The front bearing of a small wet-rotor pump sits in a plate that closes the rotor's well, and 1,000 plates are wanted a year for warm seawater. The plate lies in a recess 56.4 mm wide and 3.5 mm deep, whose floor is the datum; behind it the well starts at 22.4 mm and narrows by 0.8 degrees a side, and two 3 mm pegs, 2 mm high, stand 18 mm either side of the axis. A ceramic bush, 10 x 6 mm, floats in an 8 x 1.5 mm O-ring and reaches from 5.5 mm behind the datum to 0.5 mm in front; a 5 mm shaft runs through to an impeller 5 mm in front, and the pump's cover, 3.7 mm in front, presses on the plate's rim through a 51 x 2 mm O-ring with about 65 N. Water must reach the well to cool it.

The bush has to line up with the well, so the plate centres on the well itself. A thin collar, 22.2 mm across and 4 mm long, enters it and follows its draft. The 56 mm rim stays loose in the recess, and two 3.2 mm holes over the pegs stop the plate turning.

With its collars and sockets it suits injection moulding in ABS, with draft and no undercuts.

The bush sits in a 10.4 mm socket, 5 mm deep, in a central boss. A chamfer at its mouth leads the O-ring in. In front, a 6 mm eye clears the shaft and leaves 3 mm of plate to take the thrust.

The rim is stepped down to 2.1 mm, so the cover's ring has 1.6 mm of room, a 20% squeeze, and clamps the plate without screws. Three 2 mm holes between boss and collar let cooling water into the well.

CAD program (FreeCAD, mm):

```python
"""Bearing plate. The datum, the recess's floor, lies at z = 19 (MOTOR_FRONT), and the front faces +z."""

from math import cos, radians, sin, tan
import FreeCAD as App
import Part
from FreeCAD import Vector

SNUG = 0.2
FIT = 0.4
CORD = 2
SQUEEZE = 0.2
LEAD = 0.8  # chamfer that an O-ring slides over
DRAFT = 0.8
MOTOR_FRONT = 19
MOTOR_FACE = 22.5
PEG_D = 3
PLATE_PEGS = [(18, 0), (-18, 0)]
WELL_D = 22.4
WELL_END = -18
MAGNET_L = 30
SHAFT_D = 5
END_PLAY = 0.25
BUSH_D = 10
BUSH_L = 6
BUSH_SEAT = 5
BOSS_D = 14
REAR_BUSH_X = WELL_END - BUSH_SEAT
MAGNET_X = REAR_BUSH_X + BUSH_L + END_PLAY
FRONT_BUSH_X = MAGNET_X + MAGNET_L + END_PLAY
BEARING_PLATE_D, REGISTER, PUMP_RING_D = 56, 4, 51  # O-ring 51 x 2 seals the volute and clamps the plate; it is soft, so that a hand twists the volute on
VOLUTE_BACK = MOTOR_FACE + SNUG
PUMP_RING_X = VOLUTE_BACK - CORD * (1 - SQUEEZE)


def taper(length):
    return length * tan(radians(DRAFT))


def hole(x, y, d):
    return Part.makeCylinder(d / 2, MOTOR_FACE - MOTOR_FRONT + 2, Vector(x, y, MOTOR_FRONT - 1))


r, hub, seat, eye = BEARING_PLATE_D / 2, FRONT_BUSH_X + BUSH_L - BUSH_SEAT, (BUSH_D + FIT) / 2, SHAFT_D / 2 + 0.5
ring, mouth = PUMP_RING_D / 2 + 0.3, seat + taper(BUSH_SEAT)
register, tip = (WELL_D - SNUG) / 2, MOTOR_FRONT - REGISTER  # follows the draft of the rotor's well and centres the front bush on it

profile = [
    (eye, MOTOR_FACE), (ring - 0.05, MOTOR_FACE), (ring, PUMP_RING_X), (r, PUMP_RING_X), (r, MOTOR_FRONT),
    (register, MOTOR_FRONT), (register - taper(REGISTER), tip), (register - 1.3, tip), (register - 1.4, MOTOR_FRONT),
    (BOSS_D / 2 + 0.2, MOTOR_FRONT), (BOSS_D / 2, hub), (mouth + 0.4, hub), (mouth, hub + LEAD),
    (seat, hub + BUSH_SEAT), (eye, hub + BUSH_SEAT),
]
outline = Part.makePolygon([Vector(x, 0, z) for x, z in profile + profile[:1]])
plate = Part.Face(outline).revolve(Vector(0, 0, 0), Vector(0, 0, 1), 360)

holes = []
for angle in (0, 120, 240):
    a = radians(angle)
    holes.append(hole((BOSS_D / 2 + 1.5) * cos(a), (BOSS_D / 2 + 1.5) * sin(a), 2))  # let cooling water into the well
for x, y in PLATE_PEGS:
    holes.append(hole(x, y, PEG_D + SNUG))

result = plate.cut(holes)
Part.show(result)
```
